Three upright swivels let a screen arm fold over a medical console, and all use the same pin: 450 a year.

Datum is the seam between the two members, with up positive. Below it, an aluminium casting offers a 20 mm bore, 20 deep, that must hold the pin for good. Above it, the other member turns on two plain bearings for a 20 mm shaft, from 0 to 11.5 and from 17.5 to 27.5. Between them, at 14.5, a brass-tipped M5 set screw presses on the pin. It gives the friction and must also keep the member from lifting off.

A 5 mm cable runs up through the pin, and its moulded plug, 12 × 6.5 mm, has to pass during assembly. The worst bending moment is 160 N m, at the arm's root with a person leaning on the screen. The swivels turn by hand and are never greased.

The plug asks for a bore of more than 12 mm and the bearings fix 20 outside, so the pin is a tube, 20 by 13 mm. At the seam its section modulus is π/32 × (20⁴ − 13⁴)/20 = 645 mm³, and 160 N m gives 248 MPa. That needs a strong steel: 420 stainless bar, bought hardened and tempered to 500 MPa yield.

The screw's groove is 18 mm across and runs from 12 to 17, in the gap between the bearings. Its shoulders stop the member from lifting. About two thirds of the moment is left there, so 105 N m on 417 mm³ gives 252 MPa, no worse than the seam.

The pin is turned in one clamping, so seat and journal run true. The seat is 20.04 mm, to press into its 20 mm bore; the journal is 19.97, to run free. Both ends of the bore are countersunk by 1 mm to spare the cable.

CAD program (FreeCAD, mm):

```python
"""Swivel pin."""

import FreeCAD as App
import Part
from FreeCAD import Vector

LEAD_IN = 0.5
PIN_D, PIN_BORE, PIN_MOUTH, PIN_SEAT, PIN_OUT, PIN_GROOVE, PIN_GROOVE_D = 20, 13, 1, 20, 27, (12, 17), 18


def revolved(profile):
    """A round solid about z from corners (r, z)."""
    points = [Vector(r, 0, z) for r, z in profile]
    face = Part.Face(Part.makePolygon(points + points[:1]))
    return face.revolve(Vector(0, 0, 0), Vector(0, 0, 1), 360)


def pin_profile():
    """Corners (r, z) of a swivel pin: pressed in under z = 0, f7 above it."""
    tight, free, groove, c = PIN_D / 2 + 0.02, PIN_D / 2 - 0.015, PIN_GROOVE_D / 2, LEAD_IN
    return [(tight - c, -PIN_SEAT), (tight, c - PIN_SEAT), (tight, -1), (free, 0), (free, PIN_GROOVE[0]), (groove, PIN_GROOVE[0]), (groove, PIN_GROOVE[1]), (free, PIN_GROOVE[1]), (free, PIN_OUT - c), (free - c, PIN_OUT)]


bore, mouth = PIN_BORE / 2, PIN_BORE / 2 + PIN_MOUTH  # both ends are countersunk for the cable
pin = revolved([(bore, PIN_MOUTH - PIN_SEAT), (mouth, -PIN_SEAT), *pin_profile(), (mouth, PIN_OUT), (bore, PIN_OUT - PIN_MOUTH)])

result = pin
Part.show(result)
```
